We need a fitting that joins a 108 mm aluminium tube to the cast shoulder housing of a robot arm, 5,000 a year. Put the datum at the rim beside the housing.

Housing side: a 140 mm socket with its floor 15 mm past the datum. Its lip ends 0.5 mm short of the datum. Twelve countersunk M5 × 16 screws come in radially, 7.25 mm past the datum, at ±12° and every 30° from 45° to 315°; their tips reach radius 57.25 mm. A rubber band beside the rim needs a 151 mm shoulder.

Tube side: the mouth lies 30 mm behind the datum, bored 100 mm and 23 mm deep. It is bonded. A 3 × 3 × 10 mm key at 0°, centred 9 mm inside the mouth, has its top at radius 50.9 mm.

Inside, under the key, sits a 19 mm square adhesive tie mount, centred 10 mm into the tube. Wires pass through. Bending moment: 330 N m from the drive, and up to 594 N m when the joint's brake catches the moving arm.

The fitting is round apart from its holes and key seat, so it is turned from 6061-T6 and then drilled.

A 139.95 mm spigot fills the socket and rests on its floor. At 594 N m the worst screw is sheared by 2 × 594 / (12 × 0.07) = 1410 N. The spigot is 13 mm thick: its bore, at radius 57 mm, lies just inside the screw tips, so the threads are used in full and nothing sticks out towards the wires.

The outside flares from 108 to 151 mm over the 30 mm between tube and rim, with rounded corners, and the inside follows as a cone.

The bonded lap is 22 mm long and 3 mm thick. Its first 4 mm, at 99.95 mm, centre the tube; the rest, at 99.8 mm, leaves a 0.1 mm film. Bending shears that film by about 4.5 MPa. The key's seat is 2 mm deep and leaves 1 mm under it. The straight 93.8 mm bore gives the tie mount an even surface.

The part in OpenSCAD (millimetres):

```openscad
// Upper tube shoulder end. A tube end whose spigot goes into a housing's port. z = 0 is the rim beside the housing, and z runs into the port.

$fn = 240;

SLIP = 0.05;
LEAD = 0.5;
EDGE = 0.3;
RING_SCREWS = 12; // in every screw ring
HALF_STEP = 180 / RING_SCREWS;
ODD_SCREW = 12; // in each radial ring two screws stand this far each side of x, so that links mate one way only
BAND_T = 1.8;
BAND_PROUD = 0.3;
SLIDE_T = 0.5;
RUN_GAP = 0.5;
FLANGE_WEB = 11.5;
KEY = 3;
KEY_L = 10;

// The large joint
d = 151; // barrel
band = 14;
spigot = 140;
m = 5; // thread of the screw rings
screw_l = 16; // radial
pilot = 3.5; // depth of the circular spline's seat beyond the barrel's end

r = d / 2;
lip_r = r + BAND_PROUD - BAND_T - SLIDE_T;
screw_line = (band - RUN_GAP) / 2; // radial screws, from the lip's root
socket = pilot + FLANGE_WEB - band; // how far a spigot goes in past the lip's root

UPPER_D = 108;
UPPER_BORE = 99;
LAP = 22;
LAP_WALL = 3;
GLUE_GAP = 0.2;
// a close land centres each lap, and a key keeps the axes parallel while it cures
LAP_STEP = 0.5;
LAP_PILOT = 4;
LAP_KEY_IN = 9;
LAP_KEY_PROUD = 0.9;
SHOULDER_FLARE = 30;
FLARE_RIM = 2.5;

lap_key_floor = UPPER_BORE / 2 + LAP_STEP + LAP_KEY_PROUD - KEY;
lap_bore = UPPER_BORE + 2 * (LAP_STEP - LAP_WALL) - GLUE_GAP;

function unit(v) = v / norm(v);

// The arc that rounds corner p between the directions u and v.
function fillet(p, u, v, radius, steps = 24) =
    let (
        half = acos(u * v) / 2,
        centre = p + unit(u + v) * radius / sin(half),
        from = p + u * radius / tan(half) - centre,
        to = p + v * radius / tan(half) - centre,
        start = atan2(from[1], from[0]),
        sweep = atan2(from[0] * to[1] - from[1] * to[0], from * to)
    )
    [for (i = [0 : steps]) centre + radius * [cos(start + sweep * i / steps), sin(start + sweep * i / steps)]];

function corner(before, p, after, chamfer, radius) =
    let (u = unit(before - p), v = unit(after - p))
    chamfer > 0 ? [p + u * chamfer, p + v * chamfer]
    : radius > 0 ? fillet(p, u, v, radius)
    : [p];

function xy(p) = [p[0], p[1]];

// The section of a round piece, from corners [radius, height, chamfer, fillet].
module half_section(points) {
    n = len(points);
    polygon([
        for (i = [0 : n - 1])
            each corner(xy(points[(i + n - 1) % n]), xy(points[i]), xy(points[(i + 1) % n]),
                        points[i][2], points[i][3])
    ]);
}

// A ring of places whose z looks outward.
module radial_places(r, z) {
    angles = [ODD_SCREW, for (k = [1 : RING_SCREWS - 2]) 2 * HALF_STEP * k + HALF_STEP, -ODD_SCREW];
    for (angle = angles)
        rotate([0, 0, angle])
            translate([r, 0, z])
                rotate([0, 90, 0])
                    children();
}

// A parallel key that lies along z, on +x.
module key_seat(floor, z) {
    translate([floor, 0, z])
        rotate([90, 0, 90])
            linear_extrude(KEY)
                hull()
                    for (side = [-1, 1])
                        translate([0, side * (KEY_L - KEY) / 2])
                            circle(d = KEY);
}

// From the tip of the bonded lap, over the flare, to the rim at z = 0, then the spigot and the bore.
module spigot_end_profile(flare) {
    lap = UPPER_BORE / 2 + LAP_STEP - GLUE_GAP / 2;
    land = UPPER_BORE / 2 + LAP_STEP - SLIP / 2;
    spigot_r = (spigot - SLIP) / 2;
    tip = band + socket;
    inner = lip_r - screw_l - 0.5;
    half_section([
        [lap_bore / 2, -flare - LAP, EDGE, 0],
        [lap, -flare - LAP, 1, 0],
        [lap, -flare - LAP_PILOT - LEAD, 0, 0],
        [land, -flare - LAP_PILOT, 0, 0],
        [land, -flare, 0, 0],
        [UPPER_D / 2, -flare, 0, 0],
        [UPPER_D / 2, 5 - flare, 0, 7],
        [r, -FLARE_RIM, 0, 2],
        [r, 0, EDGE, 0],
        [spigot_r, 0, 0, 0],
        [spigot_r, tip, LEAD, 0],
        [inner, tip, EDGE, 0],
        [inner, -2, 0, 0],
        [lap_bore / 2, 8 - flare, 0, 0]
    ]);
}

difference() {
    rotate_extrude()
        spigot_end_profile(SHOULDER_FLARE);
    radial_places(spigot / 2, band - screw_line)
        translate([0, 0, -screw_l])
            cylinder(d = m, h = screw_l);
    key_seat(lap_key_floor, -SHOULDER_FLARE - LAP_KEY_IN);
}
```
